This carrier holds pressed carbide rods apart and straight while they are sintered in a vacuum furnace. Take the top of the flat graphite shelf it stands on as datum. Above it, a space of 310 x 130 mm is free when hot, up to 35 mm high with the rods in place. The rods are 7 to 13 mm in diameter, up to 120 mm long and at most 120 g each. They soften and shrink by up to 25%, and must stay centred, at least 0.8 mm apart, with 5 mm² of open passage beneath each for wax vapour. At least 18 must fit. An operator carries the full carrier by its ends; empty, it may weigh 1.5 kg. It sees 1,500 °C in vacuum or argon, and its worn faces are recut by 0.5 mm, twice. It is supplied bare; the user coats the faces that the rods lie on, against sticking and carbon uptake. We need 2,000 a year.

A rod that shrinks from 13 mm, or from 7 down to 5.25 mm, stays centred only on two sloping faces, so each gets a 90° vee with a 12 mm mouth. A root slot, 3 mm wide and 7 mm deep, brings the passage under the smallest rod to 6.7 mm²; the vee alone gives 1.5 mm². The slot also keeps the vee cutter's tip out of the work.

The 14 mm pitch leaves 1 mm between the largest rods and a 2 mm flat on each ridge, which chips less than a sharp crest. Twenty-one grooves make 298 mm, about 300 mm hot; one more would leave end ridges under 1 mm wide. The width of 125 mm supports a 120 mm rod fully.

Fine-grain graphite bears the heat at about 1.28 kg. Bare, it would stick to the hot rods and give them carbon, so the flanks need the user's coating before first use and after each recut. With 15 mm left under the slots of the 22 mm plate, carrying stress is only 0.3 MPa, and there is stock for recutting. Each recut must lower ridge tops, flanks and slots alike by 0.7 mm, which takes 0.5 mm off the flanks; two recuts leave 13.6 mm under the slots. Recutting the flanks alone would end in sharp crests and only 2.7 mm² of passage under the smallest rod. All grooves run out at both ends, so they are milled from above in one holding on the finished underside. Outer edges are chamfered 0.5 mm.

The part in build123d (millimetres):

```python
"""Boat."""

from math import radians, tan
from build123d import *

WIDTH = 125  # along the grooves
THICKNESS = 22
GROOVES = 21
PITCH = 14
VEE_ANGLE = 90
MOUTH = 12  # of a vee, between the ridge tops
END_RIDGE = 3
SLOT_WIDTH = 3
SLOT_DEPTH = 7  # from the ridge tops
EDGE_BREAK = 0.5  # against chipping
SPAN = (GROOVES - 1) * PITCH  # first groove to last
LENGTH = SPAN + MOUTH + 2 * END_RIDGE
HALF_VEE = radians(VEE_ANGLE / 2)
FLANK_SLOPE = tan(HALF_VEE)
VEE_DEPTH = MOUTH / 2 / FLANK_SLOPE  # to where the flanks would meet

with BuildPart() as boat:
    # Plate; it lies on the furnace shelf with a plain, flat underside
    with BuildSketch() as outline:
        Rectangle(LENGTH, WIDTH)
        chamfer(outline.vertices(), EDGE_BREAK)
    extrude(amount=THICKNESS)
    chamfer(boat.edges().filter_by(Plane.XY), EDGE_BREAK)

    # A vee for each rod, with a root slot that vents wax vapour and takes dust
    with BuildSketch(Plane.XZ):
        with Locations((0, THICKNESS)), GridLocations(PITCH, 0, GROOVES, 1):
            Polygon((-MOUTH / 2, 0), (0, -VEE_DEPTH), (MOUTH / 2, 0), align=None)
            Rectangle(SLOT_WIDTH, SLOT_DEPTH, align=(Align.CENTER, Align.MAX))
    extrude(amount=WIDTH / 2, both=True, mode=Mode.SUBTRACT)

result = boat.part
```
